Behind a lift-out basket on a small indoor robot, two upright aluminium tubes of 40 × 2 mm must be tied together, and the same part forms the inner wall of a small tray for keys and other small things, loaded with 5 N. From the basket's axis the tubes stand at x = 121.3, y = ±182.7 mm, and the tray lies on the far side. The basket with its folded handles has a radius of 192 mm and must lift straight past. The frame is welded and coated as one; 20 are needed a year.

A straight bar between the tubes would cross the basket's space, so the bar bows round it. The tubes' inner sides lie 219.3 - 20 = 199.3 mm from the basket's axis, and the basket needs 192 mm. A strip with 198 mm inside and 200 mm outside radius fits between: it clears the handles by 6 mm and just meets both tubes.

It spans 54.9° to either side of the middle, which leaves a 0.1 mm gap at each tube for welding. The strip is 2 mm 5052 sheet, as thick as the tube wall, so both sides of the weld take heat alike. At 25 mm high it keeps small things in the tray, and 5 N hardly loads it.

With one constant radius, it is laser cut flat and rolled.

The part in FreeCAD (millimetres):

```python
"""Crossbar. Bowed round the basket; it is the tray's inner wall."""

import math
import FreeCAD as App
import Part
from FreeCAD import Vector

SHEET = 2
POST_D = 40
POST_R = 200
POST_ANGLE = 66
POST_X, POST_Y = POST_R * math.cos(math.radians(POST_ANGLE)), POST_R * math.sin(math.radians(POST_ANGLE))
TRAY_H = 25
CROSSBAR_R = 198
FIT_UP = 0.1  # gap left for welding
BASKET_X = -40


def meets_post(r, post_r):
    """Degrees between a post's centre and where a circle of radius r about the same point runs into the post."""
    return math.degrees(math.acos((r**2 + post_r**2 - (POST_D / 2 + FIT_UP) ** 2) / (2 * r * post_r)))


CROSSBAR_ANGLE = math.degrees(math.atan2(POST_Y, POST_X - BASKET_X)) - meets_post(CROSSBAR_R + SHEET, math.hypot(POST_X - BASKET_X, POST_Y))
inner = CROSSBAR_R
t = SHEET
height = TRAY_H
half_angle = CROSSBAR_ANGLE

profile = Part.Face(Part.makePolygon([
    Vector(inner, 0, 0),
    Vector(inner, 0, height),
    Vector(inner + t, 0, height),
    Vector(inner + t, 0, 0),
    Vector(inner, 0, 0),
]))
profile.rotate(Vector(0, 0, 0), Vector(0, 0, 1), -half_angle)
strip = profile.revolve(Vector(0, 0, 0), Vector(0, 0, 1), 2 * half_angle)

result = strip
Part.show(result)
```
